This part closes the housing of a spring-loaded locking pin and guides the pin's stem. Datum is the housing's outer face.

The housing has an M18 x 1.5 thread, 24 mm deep. Inside it, the locked pin has a collar 15 mm in diameter whose upper face is 33 mm below the datum. From there an 8 mm stem runs out to a pull knob, 22 mm wide at its neck, which rests on your part when the pin is locked.

A spring, 11.5 mm outside, stands on the collar round the stem and must be 37 mm long in the locked position. The pin must stop after a pull of 12 mm. Pull force is under 40 N. The part has to come out for service, and hands and sweat reach its outside.

Everything here is round and threaded, so it is a lathe part in free-cutting steel, zinc-plated.

The spring's length puts its upper seat 4 mm above the datum. That seat is the underside of a 4 mm floor, so the head is 8 mm high. The floor's 8.5 mm hole guides the stem, and a 12.5 mm bore leaves the spring free.

The pin's stop needs no extra piece. The barrel reaches 21 mm into the housing, and the collar, 33 mm down, meets its end after exactly 12 mm. The end face spans 12.5 to 16 mm, so it catches the 15 mm collar.

Under the 24 mm head a relief, 3 mm long, lets the thread run out and the head seat flat. There the wall is still 1.7 mm. A 3 mm hole in the head's side takes a pin spanner, since the knob covers the end.

The model, in FreeCAD:

```python
"""Pin barrel."""

import FreeCAD as App
import Part
from FreeCAD import Vector

BOSS_THREAD = (18, 1.5, 24)
PIN_STEM = 8
BARREL_HEAD = 24, 8
BARREL_IN, BARREL_BORE, BARREL_FLOOR, SPANNER_HOLE = 21, 12.5, 4, 3


def turned(corners):
    """A round piece about z, from corners (diameter, z)."""
    section = [Vector(d / 2, 0, z) for d, z in corners]
    face = Part.Face(Part.makePolygon(section + section[:1]))
    return face.revolve(Vector(0, 0, 0), Vector(0, 0, 1), 360)


(d, head), (thread, pitch, _), hole = BARREL_HEAD, BOSS_THREAD, PIN_STEM + 0.5
floor, neck = head - BARREL_FLOOR, thread - 1.4 * pitch
barrel = turned([(BARREL_BORE, -BARREL_IN), (thread - 2, -BARREL_IN), (thread, 1 - BARREL_IN), (thread, -2 * pitch), (neck, -2 * pitch), (neck, 0),
                 (d, 0), (d, head), (hole, head), (hole, floor), (BARREL_BORE, floor)])
# for a DIN 1810 B pin spanner
spanner_hole = Part.makeCylinder(SPANNER_HOLE / 2, d / 2, Vector(SPANNER_HOLE - d / 2, 0, head / 2), Vector(-1, 0, 0))
result = barrel.cut(spanner_hole)
Part.show(result)
```
